This member closes the top of a welded cabinet frame at one end. It holds the upper edge of an end panel and the end of the top panel.

- It spans two 25 mm square rails whose inner faces are 407 mm apart, and is welded to both. Its outer and top faces lie flush with theirs.
- Datum: the middle of its length.
- The end panel, under 2 kg, takes M4 screws at -170, 0 and +170 mm, on the centre line of the outer face.
- The top panel takes one M4 screw at 0, on the centre line of the top face.
- Both panels are sheet and must lie flat. They come off for service, with access from outside only.
- Indoor air up to 40 °C.
- 200 a year.

The panels weigh little, so the neighbours set the section: 25 mm square tube meets both rails flush. I take S235 with a 1.5 mm wall, sawn to 407 mm. It welds readily and is coated with the frame.

A 1.5 mm wall gives an M4 screw only two threads (1.5 / 0.7), too few for panels that come off often. Nobody can reach a nut inside the closed tube, so each screw gets a blind rivet nut. Its hole is 6 mm, countersunk to 7 mm so that the head sits flush and the panel lies flat.

There are three holes in the outer wall and one in the top. Two nuts meet at the middle, in adjoining walls. Each reaches 8 mm in when set, and they clear each other by 2 mm.

The holes are drilled after welding, through a jig, so that weld shrinkage doesn't move them.

The part in CadQuery (millimetres):

```python
"""Top cross rail."""

import cadquery as cq

RIVET_NUT = (6, 7, 8, 4.5)  # hole, countersunk head, length when set, threaded length
DEPTH = 457
TUBE, TUBE_WALL, TUBE_R = 25, 1.5, 3.5
END_SCREW_Y = [-170, 0, 170]
CROSS_LONG = DEPTH - 2 * TUBE


def frame_tube(long, wall, side, top):
    """Square tube along x, drilled and countersunk for rivet nuts in its -y wall and its top wall."""
    hole, head = RIVET_NUT[:2]
    inside = TUBE - 2 * wall
    bore = cq.Workplane("XY").box(long, inside, inside).edges("|X").fillet(TUBE_R - wall)
    return (
        cq.Workplane("XY")
        .box(long, TUBE, TUBE)
        .edges("|X")
        .fillet(TUBE_R)
        .cut(bore)
        .copyWorkplane(cq.Workplane("XZ", origin=(0, -TUBE / 2, 0)))
        .pushPoints(side)
        .cskHole(hole, head, 90, depth=wall + 1)
        .copyWorkplane(cq.Workplane("XY", origin=(0, 0, TUBE / 2)))
        .pushPoints(top)
        .cskHole(hole, head, 90, depth=wall + 1)
    )


result = frame_tube(CROSS_LONG, TUBE_WALL, [(x, 0) for x in END_SCREW_Y], [(0, 0)])
```
